In the chest of a toy robot, a lit ring surrounds a small panel with a push button and a microphone. This part is the panel. Positions are from its centre; depths are from the chest's front face.

- The ring has an oval opening 20.3 x 30.3 mm, and is 2.6 mm wide. Its rear face is 3.9 mm deep. At least 1.2 mm of its width must stay open to the lamps behind.
- A circuit board lies 12 mm deep, with bare spots 10.2 mm to each side, 4 mm above and below centre. It is screwed in after the panel.
- The button, 6.8 mm across, sits 8 mm below centre. Its 8.6 mm flange has its front 1.45 mm deep, and the panel must keep it in. It moves 0.6 mm.
- The microphone is 4.5 mm above centre.
- The panel sits flush and must not come out forward. A finger may press it with 20 N.
- 100,000 are needed a year.

Nothing has to fasten this panel, because ring and board can trap it. A brim 22.7 x 32.7 mm bears behind the ring, and four 2 mm legs reach to 0.05 mm from the board. Even if one leg takes the whole 20 N press, it sees only about 6.4 MPa. The brim covers 1.2 mm of the ring's width and leaves 1.4 mm for light.

The panel is injection moulded in ABS and drawn straight front to back. Its body is a shallow cup about 20.2 x 30.2 mm, with 1.28 mm side walls. The face is 1.4 mm thick, so its back stops the button's flange with 0.05 mm to spare.

The button's hole is 7.1 mm at its narrowest, 0.15 mm clear all round. A 2.8 mm hole admits sound. Three hexagons sunk 0.4 mm decorate the face.

The part in FreeCAD (millimetres):

```python
"""Oval panel. X runs across, Y up and Z forward; the panel's centre is at X = 0, Y = 206, and the chest's front face at Z = 29.5."""

import math
import FreeCAD as App
import Part
from FreeCAD import Vector

SIDES = {1: "left", -1: "right"}
RIB_DRAFT = 0.5
PLAY = 0.1  # the panel's body is drawn in by half of this, to clear the ring
CHEST = 29.5
OVAL_Z, OVAL, OVAL_RING = 206, (25.5, 35.5), 2.6
MIC_Z, BUTTON_Z, BUTTON_D, HEXAGONS = 210.5, 198, 6.8, [(0, 206.7), (-1.5, 204), (1.5, 204)]
OVAL_SEAT = 26.8
BRIM = 1.2
CHEST_BOARD_FACE = 17.5
PANEL_LEGS = [(10.2 * s, OVAL_Z + 4 * t) for s in SIDES for t in SIDES]


def sin(degrees):
    return math.sin(math.radians(degrees))


def cos(degrees):
    return math.cos(math.radians(degrees))


def tan(degrees):
    return math.tan(math.radians(degrees))


def polar(r, angle, about=(0, 0)):
    return about[0] + r * cos(angle), about[1] + r * sin(angle)


def oval(inset, z):
    """The panel's outline at height z, drawn in by inset."""
    r = OVAL[0] / 2 - inset
    low, high = OVAL_Z - (OVAL[1] - OVAL[0]) / 2, OVAL_Z + (OVAL[1] - OVAL[0]) / 2
    return Part.Wire([
        Part.LineSegment(Vector(r, low, z), Vector(r, high, z)).toShape(),
        Part.Arc(Vector(r, high, z), Vector(0, high + r, z), Vector(-r, high, z)).toShape(),
        Part.LineSegment(Vector(-r, high, z), Vector(-r, low, z)).toShape(),
        Part.Arc(Vector(-r, low, z), Vector(0, low - r, z), Vector(r, low, z)).toShape(),
    ])


def hexagon(at, inset, z):
    """A hexagon at height z, its sides drawn in by inset."""
    points = [Vector(*polar(1.2 - inset / cos(30), 30 + 60 * k, at), z) for k in range(6)]
    return Part.makePolygon(points + points[:1])


def pad(z0, z1, draft, inset):
    """An oval block from z0 to z1 that narrows by its draft."""
    return Part.makeLoft([oval(inset, z0), oval(inset + (z1 - z0) * tan(draft), z1)], True, True)


def peg(at, d, z0, z1, draft=RIB_DRAFT):
    """A round boss or hole, d across at z0, that widens by its draft toward z1."""
    return Part.makeCone(d / 2, d / 2 + (z1 - z0) * tan(draft), z1 - z0, Vector(at[0], at[1], z0))


brim = OVAL_SEAT - 2 * BRIM
panel = Part.Face(oval(OVAL_RING - BRIM, brim)).extrude(Vector(0, 0, BRIM - 0.05))
panel = panel.fuse(pad(brim + 0.5, CHEST, 1, OVAL_RING + PLAY / 2))
panel = panel.cut(pad(brim - 1, CHEST - 1.4, 1, OVAL_RING + 1.3))
panel = panel.multiFuse([peg(at, 2, CHEST_BOARD_FACE + 0.05, brim + 0.5) for at in PANEL_LEGS])
panel = panel.cut(peg((0, MIC_Z), 2.8, CHEST - 2, CHEST + 1, 1))
panel = panel.cut(peg((0, BUTTON_Z), BUTTON_D + 0.3, CHEST - 2, CHEST + 1, 1))
for at in HEXAGONS:
    panel = panel.cut(Part.makeLoft([hexagon(at, 0, CHEST - 0.4), hexagon(at, 1.4 * tan(-5), CHEST + 1)], True, True))

result = panel.removeSplitter()
Part.show(result)
```
